Each splayed leg of a drone is held part-way down by a tie bar that ends in half a ring. The missing outer half is the part wanted here, 600 a year.

Datum: the leg's axis at the ring's mid-height.
- Leg: carbon tube, 30 mm diameter with a 1.5 mm wall, leaning 21° from the vertical, square to the joint between the halves. The clamp must not crush it.
- Inner half: 8 mm high; its flat face lies 0.15 mm behind the axis. It has M3 threads 21 mm to each side.
- Screws: M3 × 12, put in from outside, with about 6 mm of thread wanted in the inner half.
- In a landing the leg pushes outward with about 0.5 kN.
- Outdoors, stones and wet grass.

The leg's outward push lands on this piece and goes into two screws, about 250 N each. That is light work for aluminium 6061-T6, milled and anodised.

The cap is as high as its partner, 8 mm, with an outer radius of 21 mm. Its 30.1 mm bore follows the leg's 21° slant, so the tube is held over its full height and not on an edge. The slant eats into the ring: the thinnest wall is about 3.3 mm, at one rim.

Its flat face also stops 0.15 mm from the axis. The ears therefore meet after 0.3 mm, before hard tightening can crush the carbon. The ears are 7 mm thick and reach 25.5 mm out. Plain 3.4 mm holes have head seats 6 mm from the axis plane, which leaves half of each 12 mm screw for the thread. Radii of 3.2 mm blend ears and ring, but the head seats cut them away except near the upper and lower faces. The sharp corner left there has about 3.8 mm of ring behind it, where 250 N acting 5 mm off its middle gives some 75 MPa, under a third of the alloy's yield strength.

The part in CadQuery (millimetres):

```python
"""Stay cap. Goes on turned over about x, which leaves its bore in line with the stay's."""

from math import cos, radians, sin
import cadquery as cq

CLEAR = {2: 2.4, 3: 3.4, 4: 4.5}
TUBE_PLAY = 0.1  # a clamp's bore over its tube, which is ground to size or up to 0.1 under
PINCH_SEAT = 6  # from the slit's middle to the screw's head
SEAT_D = 6.5  # spot face of an M3 head
LEG_D = 30
SPLAY = 21
STAY_T, STAY_RING, STAY_EAR, STAY_EAR_T, STAY_BOLT_X = 8, 21, 25.5, 7, 21
STAY_GAP = 0.3  # the ears close solid when the ring has squeezed the leg by 0.1 to 0.2

LEG_WAY = cq.Vector(0, sin(radians(SPLAY)), cos(radians(SPLAY)))  # up a front leg

# Half of the ring round a leg, on the side of +y, with its ears
cap = (
    cq.Workplane("XY")
    .circle(STAY_RING)
    .extrude(STAY_T / 2, both=True)
    .union(cq.Workplane("XY").box(2 * STAY_EAR, 2 * STAY_EAR_T + STAY_GAP, STAY_T))
    .cut(
        cq.Workplane("XY")
        .box(2 * STAY_EAR, 2 * STAY_EAR, 2 * STAY_T)
        .translate((0, STAY_GAP / 2 - STAY_EAR, 0))
    )
    .edges("|Z")
    .edges("not (<X or >X)")
    .fillet(3.2)
)

leg = (
    cq.Workplane(cq.Plane(origin=LEG_WAY * -LEG_D, xDir=(1, 0, 0), normal=LEG_WAY))
    .circle((LEG_D + TUBE_PLAY) / 2)
    .extrude(2 * LEG_D)
)

bolts = [(-STAY_BOLT_X, 0), (STAY_BOLT_X, 0)]
holes = cq.Workplane("XZ").pushPoints(bolts).circle(CLEAR[3] / 2).extrude(40, both=True)
seats = (
    cq.Workplane("XZ", origin=(0, PINCH_SEAT, 0))
    .pushPoints(bolts)
    .circle(SEAT_D / 2)
    .extrude(-STAY_RING)
)

result = cap.cut(leg).cut(holes).cut(seats)
```
